After a stator is wound, something has to shut each slot so that no wire works its way out into the rotor, which passes 1.5 mm below the 250 mm bore. Design that closing strip.

The slot starts at a radius of 127 mm, under two lips that leave a 3 mm mouth. It is 9 mm wide there and widens to 12.8 at its floor, at 156. It is lined with 0.3 mm paper on both sides. The core is 240 mm long and the paper stands out 8 mm at each end. The strip goes in endways over tight copper, and every tenth taken from the slot's depth is copper lost.

It must insulate, must not carry eddy currents, and lives at class H temperature in varnish. A stator has 32 wound slots, so 38,400 a year.

Steel or aluminium is out because of eddy currents and insulation, and paper alone would buckle when pushed in from the end. Pultruded glass fibre has its fibres lengthwise, so a thin strip stays straight on the way in, and a class H resin stands the heat.

The section is a plain rectangle, so the strip is bought to size and only sawn to length. Even at 38,400 a year there is nothing to mould.

It is 8.2 mm wide. The 9 mm slot less two papers leaves 8.4 mm, but a strip of that width has no play: slightly over size, or pushed past a few staggered laminations, it binds and scrapes the paper on its way in. So it is bought to 8.2 mm at most, which gives it 0.1 mm on each side. The lips still overlap it by 2.6 mm on each side of the 3 mm mouth. At 1.5 mm thick it takes about a twentieth of the slot's 29 mm depth. It is 256 mm long, so it covers the paper's 8 mm cuffs at both ends. Varnish fixes it.

The part in build123d (millimetres):

```python
"""Slot wedge."""

import math
from build123d import *

STACK_L = 240
STATOR_SLOT = ((127, 9), (156, 12.8))
ARAMID_T = 0.3
SLOT_WEDGE_T = 1.5
SLOT_WEDGE_PLAY = 0.1  # on each side, to the paper
STATOR_CUFF = 8


def block(xs, ys, zs, r=0, mode=Mode.ADD):
    """A box between limits, all its edges rounded by r."""
    box = Solid.make_box(*(abs(b - a) for a, b in (xs, ys, zs)), Plane((min(xs), min(ys), min(zs))))
    add(box.fillet(r, box.edges()) if r else box, mode=mode)


slot = STATOR_SLOT
length = STACK_L
cuff = STATOR_CUFF

(top, width), (floor, _) = slot
with BuildPart() as part:
    block((top, top + math.copysign(SLOT_WEDGE_T, floor - top)), (ARAMID_T + SLOT_WEDGE_PLAY - width / 2, width / 2 - ARAMID_T - SLOT_WEDGE_PLAY), (-cuff, length + cuff))

result = part.part
```
